Each track of our remote mower runs round a beam. We need the beam's inboard wall, which holds one end of three wheel axles.

Datum: the roller's axis lengthwise, the ground for height.
- Roller axle: 20 mm, at x 0, height 92.5.
- Idler axles: 20 mm, height 105, adjustable from x 266 to 345 at both ends.
- All axles reach 3.5 mm into the wall; the last 1 mm of that is chamfered.
- Beam top plate: underside at height 146, ending at x ±323.
- Tensioner lugs: 6 mm thick, at x ±205, from height 84 to 126 on the wall's face.

Stay above height 60 and within x ±385, clear of the moving belt. One wheel may take 3.7 kN in a shock, half of it on this wall. Mud and salt are normal. The machine is close to its mass limit, so save weight where you can. 400 a year.

Three axles in one plane and a straight joint to the top plate suit a flat piece, so I laser-cut it from 4 mm S235 and weld its top edge to the beam. The cut also makes the axle openings: a 20.4 mm hole for the roller, and 20.4 mm slots with 79 mm between end centres for the idlers. Behind its chamfer an axle bears on 2.5 mm of the plate's thickness, so the shock presses on the plate with 1,850 N / (20 × 2.5) = 37 MPa, far below the steel's yield point of 235 MPa.

Its ends are round, 76 mm high, and reach x ±373, which leaves 18 mm of metal beyond each slot. To save mass I cut two round-ended windows, 156 by 42 mm, between roller and tensioners. They leave bars 19 mm deep above and below, and stop at x 183, so the lugs at 205 still weld to solid plate. The lower bar is the part to watch in a load test.

The part in FreeCAD (millimetres):

```python
"""Inner flange."""

import FreeCAD as App
import Part
from FreeCAD import Vector

SIDES = (-1, 1)
PLATE_T = 4
BAND_T = 19
TREAD_H = 11
BEAM_TOP = 150
BEAM_BOTTOM = 66
BEAM_HALF = 373
BEAM_TOP_HALF = 323
BEAM_NOSE = 38
FLANGE_WINDOW_X, FLANGE_WINDOW = 105, (156, 42)  # they lighten the inner flange between roller and tensioners
IDLER_D = 150
ROLLER_D = 125
IDLER_Z, ROLLER_Z = TREAD_H + BAND_T + IDLER_D / 2, TREAD_H + BAND_T + ROLLER_D / 2
SLOT_FROM, SLOT_TO, SLOT_W = 266, 345, 20.4


def plate(wire, t):
    """A flat piece about its middle plane."""
    face = Part.Face(wire)
    face.translate(Vector(0, 0, -t / 2))
    return face.extrude(Vector(0, 0, t))


def slot(x, y, length, width):
    """The outline of a slot along x about (x, y), with its overall length."""
    r = width / 2
    x1, x2 = x - length / 2 + r, x + length / 2 - r
    a, b = Vector(x1, y - r, 0), Vector(x2, y - r, 0)
    c, d = Vector(x2, y + r, 0), Vector(x1, y + r, 0)
    return Part.Wire([
        Part.LineSegment(a, b).toShape(),
        Part.Arc(b, Vector(x2 + r, y, 0), c).toShape(),
        Part.LineSegment(c, d).toShape(),
        Part.Arc(d, Vector(x1 - r, y, 0), a).toShape(),
    ])


def flange_shape(top):
    """A beam flange with its round ends, axle slots and roller hole; y is the height above the floor."""
    body = plate(slot(0, BEAM_BOTTOM + BEAM_NOSE, 2 * BEAM_HALF, 2 * BEAM_NOSE), PLATE_T)
    upper = Part.makeBox(2 * BEAM_TOP_HALF, top - IDLER_Z, PLATE_T,
                         Vector(-BEAM_TOP_HALF, IDLER_Z, -PLATE_T / 2))
    body = body.fuse(upper).removeSplitter()
    holes = [plate(slot(s * (SLOT_FROM + SLOT_TO) / 2, IDLER_Z, SLOT_TO - SLOT_FROM + SLOT_W, SLOT_W), PLATE_T)
             for s in SIDES]
    holes.append(Part.makeCylinder(SLOT_W / 2, PLATE_T, Vector(0, ROLLER_Z, -PLATE_T / 2)))
    return body.cut(holes)


top = BEAM_TOP - PLATE_T
windows = [plate(slot(s * FLANGE_WINDOW_X, (BEAM_BOTTOM + top) / 2, *FLANGE_WINDOW), PLATE_T) for s in SIDES]

result = flange_shape(top).cut(windows)
Part.show(result)
```
